- Benchtop pump's frame: floor, front and sloping key panel. 2,000 a year.
- Datum: x from middle, y back from front, z above bench. Underside z 10, rear y 218; front leans back 26° from z 124.
- Cover: 147.6 inside, corner radius 10.8, foam-sealed at z 197.5. Ten M4 screws take a 200 N carrying pull; six enter here: y/z 106/20, 10/48, and 52 up the slope, 10 behind its face.
- Rear panel: 14 mm foot on floor.
- Rubber feet, M4: x ±57, y 13/188.
- Control board, M3: x ±45, y 131/179.
- Motor: 44 mm spigot at z 65, M5 on 47.14 square; front plate centres it. M5 head screws: x ±38, z 36.5.
- Panel, from 42.5 up the slope: board, M3 (±53,±25), (15,-4); display 50.3x19 (-18.5,12.5); 3 mm lamps (36.5,6.5/12.5/18.5), (-24.5,-16/-22); 3.5 mm buttons (13.5,8/17), (46,12.5), (-14.5/6/20/34,-19).
- Keypad: 120x70 film, glued on the panel's face about the same middle; seals all its holes.
- Air enters at y 58-82, past no 2.5 mm probe.
- Wiped with ethanol.

The floor, front and key panel are one folded sheet, so there is no joint at the knee for a spill to enter. I use 1.5 mm 304, laser-cut and bent, which withstands ethanol and needs no mould at 2,000 a year.

Side flanges 18 mm deep stiffen the sheet and hold the clinch nuts for the cover. Shared evenly, the carrying pull is 200 / 10 = 20 N a screw. The flanges are mitred where they meet, so they clear each other after folding. They stop short of the slope's top, where rounded ears follow the cover's corners.

The spigot passes a 44.6 mm hole with 0.3 mm to spare all round, because the front plate does the centring.

Most buttons have 8 mm holes. The two that stand 9 mm apart share a 7 mm wide slot, as separate 8 mm holes would leave a 1 mm web. Air enters through seventeen 2 x 24 mm slots, too narrow for the probe.

The part in CadQuery (millimetres):

```python
"""Chassis."""

import cadquery as cq
from math import cos, radians, sin, tan

WIDTH, TOP, FLOOR_Z, KNEE_Z, REAR_Y, SLOPE = 150, 200, 10, 124, 218, 26
SHEET, BEND_R, FLANGE, RELIEF, GAP = 1.5, 1.5, 18, 1.5, 0.3
COVER_T = 1.2
HALF = WIDTH / 2 - COVER_T  # over the chassis' flanges
KNUCKLE = BEND_R + SHEET
WEB = HALF - KNUCKLE  # half the flat between two flanges
SEAL_GAP = 1.3
REAR_H = TOP - COVER_T - SEAL_GAP - FLOOR_Z
SLOPE_L = (FLOOR_Z + REAR_H - KNEE_Z) / cos(radians(SLOPE))
EAR, EAR_R = 13, 9.75  # the ears fill the cover's round corners
NUT_IN, CLINCH_HOLE, STANDOFF_HOLE = 10, 5.4, 4.2  # M4 clinch nuts and M3 standoffs
LOW_SCREW_Z = 48
FLOOR_SCREW_Y = 106
SLOPE_SCREW = 52
FEET = [(x, y) for y in (13, 188) for x in (-57, 57)]
VENT = (2, 24)
FLOOR_VENTS = [(6 * k, 70) for k in range(-8, 9)]  # air comes in under the motor
PAD_UP = 42.5
UPPER_ROW, LOWER_ROW = 12.5, -19
DIGITS_AT, DIGITS = (-18.5, UPPER_ROW), (50.3, 19, 8)
ARROWS_AT = (13.5, UPPER_ROW)
ARROW_PITCH = 9
KEY_PITCH = 14
KEY_HOLE = 8
ROUND_KEYS = [(46, UPPER_ROW), (-14.5, LOWER_ROW)]
SQUARE_KEYS = [(6 + KEY_PITCH * k, LOWER_ROW) for k in range(3)]
LAMP_D = 3
LAMP_PITCH = 6
LAMPS = [(36.5, UPPER_ROW + k * LAMP_PITCH) for k in (1, 0, -1)] + [(-24.5, LOWER_ROW + k * LAMP_PITCH) for k in (0.5, -0.5)]
DISPLAY_POSTS = [(x, y) for x in (-53, 53) for y in (-25, 25)] + [(15, -4)]
CONTROL_Y = 171
CONTROL_POSTS = [(x, y) for x in (-45, 45) for y in (-40, 8)]
AXIS_Z = 65
MOTOR_PITCH = 47.14
MOTOR_HOLES = [(x * MOTOR_PITCH / 2, y * MOTOR_PITCH / 2) for x in (-1, 1) for y in (-1, 1)]
SPIGOT_D = 44
BOLTS = [(-38, -28.5), (38, -28.5)]


def polar(r, angle):
    return cq.Vector(r * cos(radians(angle)), r * sin(radians(angle)))


FLOOR = cq.Plane((0, REAR_Y, FLOOR_Z), (1, 0, 0), (0, 0, -1))
FRONT = cq.Plane((0, 0, FLOOR_Z), (1, 0, 0), (0, -1, 0))
RAMP = cq.Plane((0, 0, KNEE_Z), (1, 0, 0), (0, -cos(radians(SLOPE)), sin(radians(SLOPE))))
PAD = cq.Plane(RAMP.toWorldCoords((0, PAD_UP)), RAMP.xDir, RAMP.zDir)
KNEE = KNUCKLE * tan(radians(SLOPE / 2))
CHASSIS_FLANGES = [(FLOOR, KNUCKLE, REAR_Y - KNUCKLE - GAP, (46, 46), [REAR_Y - FLOOR_SCREW_Y]),
                   (FRONT, KNUCKLE + GAP, KNEE_Z - FLOOR_Z - KNEE - GAP, (46, 15), [LOW_SCREW_Z - FLOOR_Z]),
                   (RAMP, KNEE + GAP, SLOPE_L - EAR - RELIEF, (15, 0), [SLOPE_SCREW])]


def flange_outline(start, end, mitres):
    """A side flange as (along, depth) corners."""
    a, b = ((FLANGE - KNUCKLE) * tan(radians(m)) for m in mitres)
    return [(start, KNUCKLE), (end, KNUCKLE), (end - b, FLANGE), (start + a, FLANGE)]


def side_flanges(start, end, mitres, nuts):
    centre = cq.Vector(WEB, -KNUCKLE)
    knuckle = (
        cq.Workplane("XZ", origin=(0, start, 0))
        .moveTo(WEB, 0)
        .threePointArc(centre + polar(KNUCKLE, 45), (HALF, -KNUCKLE))
        .lineTo(HALF - SHEET, -KNUCKLE)
        .threePointArc(centre + polar(BEND_R, 45), (WEB, -SHEET))
        .close()
        .extrude(start - end)
    )
    return (
        cq.Workplane("YZ", origin=(HALF, 0, 0))
        .polyline([(s, -d) for s, d in flange_outline(start, end, mitres)])
        .close()
        .pushPoints([(s, -NUT_IN) for s in nuts])
        .circle(CLINCH_HOLE / 2)
        .extrude(-SHEET)
        .union(knuckle)
        .mirror("YZ", (0, 0, 0), union=True)
    )


def chassis_holes():
    """What is cut out of the floor, the front and the slope."""
    floor = (
        cq.Workplane(FLOOR)
        .pushPoints([(x, REAR_Y - y) for x, y in FEET])
        .circle(CLINCH_HOLE / 2)
        .pushPoints([(x, REAR_Y - CONTROL_Y - y) for x, y in CONTROL_POSTS])
        .circle(STANDOFF_HOLE / 2)
        .pushPoints([(x, REAR_Y - y) for x, y in FLOOR_VENTS])
        .slot2D(VENT[1], VENT[0], 90)
        .extrude(-SHEET)
    )
    front = (
        cq.Workplane(FRONT)
        .center(0, AXIS_Z - FLOOR_Z)
        .circle(SPIGOT_D / 2 + 0.3)
        .pushPoints(MOTOR_HOLES + BOLTS)
        .circle(3)
        .extrude(-SHEET)
    )
    more = 0.4
    digits = (
        cq.Sketch()
        .push([DIGITS_AT])
        .rect(DIGITS[0] + 2 * more, DIGITS[1] + 2 * more)
        .reset()
        .vertices()
        .fillet(1 - more)
    )
    ramp = (
        cq.Workplane(PAD)
        .pushPoints([ARROWS_AT])
        .slot2D(ARROW_PITCH + KEY_HOLE - 1, KEY_HOLE - 1, 90)
        .pushPoints(ROUND_KEYS + SQUARE_KEYS)
        .circle(KEY_HOLE / 2)
        .pushPoints(LAMPS)
        .circle(LAMP_D / 2 + more)
        .pushPoints(DISPLAY_POSTS)
        .circle(STANDOFF_HOLE / 2)
        .extrude(-SHEET)
        .union(cq.Workplane(PAD).placeSketch(digits).extrude(-SHEET))
    )
    return floor, front, ramp


tip = cq.Vector(0, KNEE_Z) + polar(SLOPE_L - EAR, 90 - SLOPE)
inward = polar(SHEET, -SLOPE)
chassis = (
    cq.Workplane("YZ", origin=(-WEB, 0, 0))
    .polyline([(REAR_Y, FLOOR_Z), (REAR_Y, FLOOR_Z + SHEET), (SHEET, FLOOR_Z + SHEET),
               (SHEET, KNEE_Z - SHEET * tan(radians(SLOPE / 2))),
               tip + inward, tip, (0, KNEE_Z), (0, FLOOR_Z)])
    .close()
    .extrude(2 * WEB)
    .edges(cq.selectors.BoxSelector((-1, SHEET - 0.1, FLOOR_Z), (1, SHEET + 0.1, TOP)))
    .fillet(BEND_R)
    .edges("|X and <Y")
    .fillet(KNUCKLE)
)

ear = (
    cq.Sketch()
    .push([(0, SLOPE_L - EAR / 2)])
    .rect(2 * (HALF - SEAL_GAP), EAR)
    .reset()
    .vertices(">Y")
    .fillet(EAR_R)
)
chassis = chassis.union(cq.Workplane(RAMP).placeSketch(ear).extrude(-SHEET))

for (face, *flange), holes in zip(CHASSIS_FLANGES, chassis_holes()):
    flanges = side_flanges(*flange).val().moved(cq.Location(face))
    chassis = chassis.union(cq.Workplane(obj=flanges)).cut(holes)

result = chassis
```
